For a six-pole servo motor: the body between the shaft and the rotor's magnets. It passes on up to 28 N m at speeds up to 4,000 rpm, and closes the magnetic circuit between neighbouring poles, about 13.8 mWb per metre of length each way round.

z = 0 is a 36 mm collar on the shaft, against which the part stands. Behind it the shaft's solid steel seat measures 32.04 ± 0.006 mm and runs to z = 76; past that the shaft is 31 mm, so the part comes on from the rear. The magnets are glued arcs, 32.05 mm in inner radius, 3.5 mm thick and 14 mm long, with a 0.4 mm bevel on the inner edge at the front. Five rows of six must lie between z = 3 and z = 73, and the first row needs a stop. A band goes over them at a radius of 35.55 mm. The finished rotor is balanced by taking metal from the ends. 1,500 a year.

The part must carry flux and grip the shaft, so it is solid steel: C45, turned from bar. The flux is steady here, so sheets aren't needed.

The outside is 64 mm, which leaves 0.05 mm for glue under the magnets. With a 32 mm bore the wall is 16 mm, and 13.8 / 16 gives 0.86 T, far from saturation. The same wall offers wide end faces for balancing holes.

The bore is H6, so the fit is at least 0.018 mm tight. That gives about 44 MPa, and over some 73 mm of contact with a friction of 0.12 it holds about 600 N m. No key is needed; the core is heated and slid on.

At the front a lip 3 mm long and 67 mm across stops the first row. It stands 1.5 mm high, below the magnets' outside, so the band isn't touched.

The part in CadQuery (millimetres):

```python
"""Rotor core."""

import cadquery as cq

STACK = 70
CORE_D = 64
CORE_LIP_D = 67
CORE_END = 3
CORE_BORE = 32
CORE_LENGTH = STACK + 2 * CORE_END

core = (
    cq.Workplane("XZ")
    .moveTo(CORE_D / 2 - 0.5, CORE_LENGTH)
    .lineTo(CORE_D / 2, CORE_LENGTH - 0.5)
    .lineTo(CORE_D / 2, CORE_END + 0.4)
    .tangentArcPoint((CORE_D / 2 + 0.4, CORE_END), relative=False)
    .lineTo(CORE_LIP_D / 2, CORE_END)
    .lineTo(CORE_LIP_D / 2, 0)
    .lineTo(CORE_BORE / 2 + 0.5, 0)
    .lineTo(CORE_BORE / 2, 1)
    .lineTo(CORE_BORE / 2, CORE_LENGTH - 0.5)
    .lineTo(CORE_BORE / 2 + 0.5, CORE_LENGTH)
    .close()
    .revolve(360, (0, 0, 0), (0, 1, 0))
)

result = core
```
